Last gear of a toy robot's gearmotor; it turns a removable shaft.

- Heights are from the case's inner floor; the lid's inner face is at 18.4 mm.
- Driving pinion: 10 teeth, module 0.6, shift +0.35, centres 12.6 mm apart, teeth from 12.15 to 16.65 mm. The wheel below it ends at 12.15. Ratio 3.2 to 1.
- Bearings: plain 5.7 mm seats in the case, one from the floor up to 3.0 mm, one in a lid boss 8.2 mm across that reaches down to 14.1 mm.
- Shaft: 3.2 mm round with one flat 1.1 mm from its axis. Pupils slide it in from either side.
- Torque: 0.22 N m at peak, 0.12 lasting.
- Yearly need: 20,000.

A ratio of 3.2 from 10 teeth gives 32, with a shift of -0.35 to suit the pinion. The teeth are 4.3 mm wide, from height 12.4 to 16.7, so they clear the wheel below by 0.25 mm and use nearly all of the pinion.

The lid's boss reaches down past the top of the teeth. A recess 14 mm across therefore leaves a 1.6 mm web, and the bearing sits inside the wheel. A hub of 5.6 mm runs from 0.1 mm above the floor to 17.8 mm, and so turns in both seats without separate bearings.

The bore has a flat that drives the shaft over about 9 mm. At peak torque the pressure rises to about 3 x 220 / (9.4 x 1.16²) = 52 MPa at the flat's edge, which acetal bears only for moments; at 0.12 N m it is 28. Both ends of the bore are widened for 4 mm and have a lead-in, so the shaft enters from either side.

The part is moulded in acetal, with two pins that meet inside the bore. Each lead-in begins 3.6 mm across, just inside the widened end, which is 3.62 mm there, so both pins draw straight out. The kit's usual lead-in begins at 3.88 mm, and would leave an undercut of 0.13 mm all round.

The model, in CadQuery:

```python
"""Output gear. Its hub runs in both halves of the case. The drive shaft slides in from either side, and is turned by its flat. z = 0 is the wheel's back, 12.4 mm above the case's inner floor, and z points to the lid."""

import math
import cadquery as cq

DRAFT = math.tan(math.radians(0.6))  # of walls
LEAD_IN = 0.3
END_PLAY = 0.1
GUIDE_PLAY = 0.08  # a short ring can grip a shaft, but this gear's bore has none and only guides it
SHAFT_D, SHAFT_FLAT = 3.2, 1.1  # the flat is measured from the axis
GATE_STEP = 0.6
TRAIN_MODULE, TRAIN_SHIFT, TRAIN_BACKLASH = 0.6, 0.35, 0.08
OUTPUT_TEETH = 32
WHEEL_STEP = 2.25
OUTPUT_W = 4.3
OUTPUT_HUB_D, OUTPUT_RIM_R, OUTPUT_WEB_T, OUTPUT_MOUTH, TRAIN_PLAY = 5.6, 7, 1.6, (3.7, 4), 0.1
OUTPUT_LEAD_IN = 0.16  # begins 3.6 across, inside the widened ends, so that the mould's pins draw out
MOTOR_FLATS = 18.3
CASE_ROOM = (MOTOR_FLATS + TRAIN_PLAY) / 2
SECOND_GEAR_Z = -1.3
OUTPUT_Z = SECOND_GEAR_Z + 2 * WHEEL_STEP
OUTPUT_ENDS = (END_PLAY - CASE_ROOM - OUTPUT_Z, CASE_ROOM - GATE_STEP - OUTPUT_Z)  # of its hub, from the wheel's back
BEARING_H = 3


def polar(r, degrees):
    return r * math.cos(math.radians(degrees)), r * math.sin(math.radians(degrees))


def revolved(*points):
    """A profile (r, z), revolved about z."""
    return cq.Workplane("XZ").polyline(points).close().revolve(360, (0, 0, 0), (0, 1, 0))


def shaft_section(less=0.0):
    """The kit's shaft: round with one flat, which faces +x."""
    r, flat = (SHAFT_D - less) / 2, SHAFT_FLAT - less / 2
    y = math.sqrt(r**2 - flat**2)
    return cq.Workplane("XY").moveTo(flat, y).threePointArc((-r, 0), (flat, -y)).close()


def shaft_bore(low, high, lead_in):
    """The flat carries the torque, and both mouths have a lead-in."""
    r, tip = (SHAFT_D + GUIDE_PLAY) / 2 + lead_in, SHAFT_FLAT - LEAD_IN
    bore = shaft_section(-GUIDE_PLAY).extrude(high - low).translate((0, 0, low))
    for z, end in ((low, low + r - tip), (high, high - r + tip)):
        bore = bore.union(revolved((0, z), (r, z), (tip, end), (0, end)))
    return bore


def tooth_half(module, teeth, backlash, shift, at):
    """Half the angle that an involute tooth of 20 degrees takes at that radius."""
    pressure, r = math.radians(20), module * teeth / 2
    involute = lambda a: math.tan(a) - a
    thickness = module * (math.pi / 2 + 2 * shift * math.tan(pressure)) - backlash
    return math.degrees(thickness / 2 / r + involute(pressure) - involute(math.acos(min(r * math.cos(pressure) / at, 1))))


def gear_outline(module, teeth, backlash, shift=0.0):
    """Involute teeth of 20 degrees, one of them on +x."""
    r = module * teeth / 2
    foot, root, tip = r * math.cos(math.radians(20)), r - module * (1.25 - shift), r + module * (1 + shift)
    half = lambda at: tooth_half(module, teeth, backlash, shift, at)
    middle, step = (foot + tip) / 2, 360 / teeth
    outline = cq.Workplane("XY").moveTo(*polar(root, -half(foot)))
    for k in range(teeth):
        mid = k * step
        outline = (
            outline.lineTo(*polar(foot, mid - half(foot)))
            .threePointArc(polar(middle, mid - half(middle)), polar(tip, mid - half(tip)))
            .lineTo(*polar(tip, mid + half(tip)))
            .threePointArc(polar(middle, mid + half(middle)), polar(foot, mid + half(foot)))
            .lineTo(*polar(root, mid + half(foot)))
        )
        if k < teeth - 1:
            outline = outline.lineTo(*polar(root, mid + step - half(foot)))
    return outline.close()


r, (low, high), (mouth, deep) = OUTPUT_HUB_D / 2, OUTPUT_ENDS, OUTPUT_MOUTH
recess = revolved((0, OUTPUT_W), (0, OUTPUT_WEB_T), (OUTPUT_RIM_R - LEAD_IN, OUTPUT_WEB_T), (OUTPUT_RIM_R, OUTPUT_W))
hub = revolved(
    (0, low),
    (r - BEARING_H * DRAFT, low),
    (r - (low + BEARING_H) * DRAFT, 0),
    (r, OUTPUT_WEB_T),
    (r - (high - OUTPUT_WEB_T) * DRAFT, high),
    (0, high),
)
gear = (
    gear_outline(TRAIN_MODULE, OUTPUT_TEETH, TRAIN_BACKLASH, -TRAIN_SHIFT)
    .extrude(OUTPUT_W)
    .cut(recess)
    .union(hub)
    .cut(shaft_bore(low + deep, high - deep, OUTPUT_LEAD_IN))
)
for z, end in ((high, high - deep), (low, low + deep)):
    gear = gear.cut(revolved((0, z), (mouth / 2, z), (mouth / 2 - deep * DRAFT, end), (0, end)))

result = gear
```
